- Carries a mower's cutting deck from a lifting nut inside the dry body, out through its floor.
- Datum: top of the nut on the screw's axis, at the highest setting; z up (mm). The nut travels 30 down. The deck may be pushed 10 up without moving the nut.
- Nut: in a hexagonal sleeve 13 across flats, 12 long, with an arm 4 wide toward +y, between z = −2 and −5. A plate on top of the nut carries this part by two 2.9 screws at x = ±18.
- Screw: 8 thick, with a 10 collar, ending at z = −44.
- Two steel walls at x = ±24.3 can stop rotation down to z = −26. There they bend outward, and they end at z = −30.
- Floor: bore 20.3, in a neck 26 across that rises to z = −35.5; wiper for a 20 rod, its lip at z = −48.
- Deck: a 6 cross pin along y at z = −65, wandering between x = 2 and −2.2.
- Load 30 N; the motor can pull 80 N, and 160 N at its peak. 5,000 a year.

The wiper only seals on a round, smooth rod, and the part moves 40 mm in all: 30 with the nut and 10 by itself. The lip therefore touches it from 18 to 58 mm below the top. I keep it round at 20 mm diameter down to 60 mm, and only below that does it flatten into a tongue for the pin.

Acetal slides dry on the steel walls, the wiper and the pin. The tongue is 4 mm thick. Its slot is 11.2 mm long, so the 6 mm pin can wander 5.2 mm. The strip under the slot is 3.4 mm deep; at 80 N, taken as free at its ends, it bends with about 30 MPa, roughly half of what acetal bears. The motor's 160 N peak would use up the rest, so its current must be limited.

A hexagonal pocket, 13.3 mm across and 22 mm deep, takes the nut's sleeve and its 10 mm of float. It also keeps the nut from turning, with a side slot for the arm. Two ears reach to x = ±24, 0.3 mm from the walls, and hold the screws. Over the last 4 mm of the nut's travel they drop out of the walls, and the pin takes over. At the lowest setting it stands 0.4 mm from the slot's end, so the 4 mm tongue can turn by 10° (5.6 cos 10° − 2 sin 10° = 5.2 mm, the pin's far side); a little higher it is 14° at most. With the screw's 2 mm lead that shifts the nut by 2 × 14/360 = 0.08 mm, and on the way up the walls' bend leads the ears back in. The mould parts along the axis, and one slide forms everything that opens at the top. The seam runs down both sides of the rod and under the wiper's lip, so it must be trimmed flush from 18 to 58 mm below the top, or water gets past the lip there.

The part in build123d (millimetres):

```python
"""Plunger. It hangs on the lift nut and carries the deck's upper pin in a slot; a bump can push it up off the nut. It stays round in the wiper at any height. The brief's z = 0 is z = 186 here."""

import math
from build123d import *

LEAN = math.tan(math.radians(1.2))  # draft of walls
RIB_LEAN = math.tan(math.radians(0.6))  # draft of ribs and bosses
BOSS = {4.2: (8.4, 3.3, 4.6), 2.9: (6.2, 2.3, 3.3)}  # thread-forming screw: boss, pilot hole, clearance hole
PIN_D = 6
FLOAT = 10
LINK_Z = (99, 121)
PLUNGER_D, PLUNGER_Z, PLUNGER_EAR, PLUNGER_T = 20, 186, 24, 3.4
LIFT_NUT, NUT_FLANGE = (10.2, 12), (13, 2)  # each across and along
CARRIER_FLATS = 13
CARRIER_ARM = (4, 3)
NUT_SCREW_X = 18


def around(radius, count, start=0):
    return [(radius * math.cos(a), radius * math.sin(a)) for a in (math.radians(start + 360 * k / count) for k in range(count))]


def oblong(length, width, radius, at=(0, 0)):
    return [(at[0] + a * length / 2, at[1] + b * width / 2, radius) for a, b in ((1, 1), (-1, 1), (-1, -1), (1, -1))]


def moved_in(points, inset):
    """The same outline, counter-clockwise and moved inward by inset."""
    if sum(a[0] * b[1] - a[1] * b[0] for a, b in zip(points, points[1:] + points[:1])) < 0:
        points = points[::-1]
    moved = []
    for corner, radius, _, _, turn, inward in bends(points):
        corner += inward * (inset / math.cos(turn / 2))
        moved.append((corner.X, corner.Y, radius and max(radius - math.copysign(1, turn) * inset, 0.5)))
    return moved


def bends(points):
    """For each corner: its place and radius, the ways in and out, the angle between them, and the bisector to the left."""
    corners = [Vector(u, v) for u, v, _ in points]
    for k, corner in enumerate(corners):
        come, go = (corner - corners[k - 1]).normalized(), (corners[(k + 1) % len(corners)] - corner).normalized()
        yield corner, points[k][2], come, go, math.atan2(come.cross(go).Z, come.dot(go)), Vector(-come.Y - go.Y, come.X + go.X).normalized()


def outline(points, inset=0):
    """The wire through rounded corners, moved inward by inset."""
    ends = []
    for corner, radius, come, go, turn, inward in bends(moved_in(points, inset)):
        reach = radius * math.tan(abs(turn) / 2)
        ends.append((corner - come * reach, corner + inward * math.copysign(radius / math.cos(turn / 2) - radius, turn), corner + go * reach, radius))
    edges = []
    for (start, middle, end, radius), following in zip(ends, ends[1:] + ends[:1]):
        if radius:
            edges.append(Edge.make_three_point_arc(start, middle, end))
        edges.append(Edge.make_line(end, following[0]))
    return Wire(edges)


def stack(points, *levels, on=Plane.XY):
    """A solid through one outline at several (height, inset)."""
    return Solid.make_loft([on.location * Pos(0, 0, z) * outline(points, inset) for z, inset in levels], ruled=True)


def drafted(points, z0, z1, inset=0, lean=LEAN, on=Plane.XY):
    """The outline at z0, narrowing toward z1; a negative lean widens it."""
    return stack(points, (z0, inset), (z1, inset + lean * abs(z1 - z0)), on=on)


def prism(points, z0, z1, inset=0, on=Plane.XY):
    return Solid.extrude(Face(on.location * Pos(0, 0, z0) * outline(points, inset)), on.z_dir * (z1 - z0))


def rod(at, d, z0, z1, lean=0):
    """A round post of diameter d at z1, growing toward its root at z0."""
    place = Plane((at[0], at[1], z0), z_dir=(0, 0, z1 - z0))
    return Solid.make_cone(d / 2 + lean * abs(z1 - z0), d / 2, abs(z1 - z0), place) if lean else Solid.make_cylinder(d / 2, abs(z1 - z0), place)


def turned(profile):
    """A profile (radius, z[, corner radius]), revolved about Z."""
    return Solid.revolve(Face(Plane.XZ.location * outline([(*p, 0)[:3] for p in profile])), 360, Axis.Z)


def pilot(at, mouth, floor, screw=4.2):
    """The cored hole for a thread-forming screw, with its lead-in."""
    way, r = math.copysign(1, floor - mouth), BOSS[screw][1] / 2
    return Pos(*at[:2]) * turned([(0, mouth - way), (r + 0.5, mouth - way), (r + 0.5, mouth), (r, mouth + way * 0.7), (r - 0.009 * abs(floor - mouth), floor), (0, floor)])


PIN_SLOT = (11.2, PIN_D + 0.2)
NUT_SCREWS = [(s * NUT_SCREW_X, 0) for s in (-1, 1)]
NUT_FLOOR_Z = PLUNGER_Z - LIFT_NUT[1] - FLOAT


def hexagon(flats):
    return [(x, y, 0) for x, y in around(flats / math.sqrt(3), 6)]


def arm_slot():
    """In the plunger's side, for the arm of the nut carrier."""
    return drafted(oblong(CARRIER_ARM[0] + 0.6, 10, 0, (0, 9)), PLUNGER_Z - NUT_FLANGE[1] - CARRIER_ARM[1] - FLOAT - 0.3, PLUNGER_Z + 1, lean=-RIB_LEAN)


r, pin, top, on = PLUNGER_D / 2, LINK_Z[1], PLUNGER_Z, Plane.XZ
with BuildPart() as plunger:
    add(turned([(0, pin + 3.6), (r - 0.8, pin + 3.6), (r, pin + 4.8), (r, PLUNGER_Z), (0, PLUNGER_Z)]))
    add(stack([(8.8, pin + 4.4, 0), (-8.8, pin + 4.4, 0), (-8.8, pin - 6.5, 4), (8.8, pin - 6.5, 4)], (-2, 0.05), (0, 0), (2, 0.05), on=on))
    add(prism([(-11, top, 0), (11, top, 0), (11, top - PLUNGER_T + 0.15, 0), (0, top - PLUNGER_T, 0), (-11, top - PLUNGER_T + 0.15, 0)], -PLUNGER_EAR, PLUNGER_EAR, on=Plane.YZ))
    add([rod(at, 6.4, top, top - 9.5) for at in NUT_SCREWS])
    add([prism(oblong(*PIN_SLOT, 3, (0, pin)), -3, 3, on=on), drafted(hexagon(CARRIER_FLATS + 0.3), NUT_FLOOR_Z, PLUNGER_Z + 1, lean=-RIB_LEAN),
         rod((0, 0), 12.2, NUT_FLOOR_Z + 1, pin + 6.6, RIB_LEAN), arm_slot()] + [pilot(at, PLUNGER_Z, PLUNGER_Z - 8.3, 2.9) for at in NUT_SCREWS], mode=Mode.SUBTRACT)

result = plunger.part
```
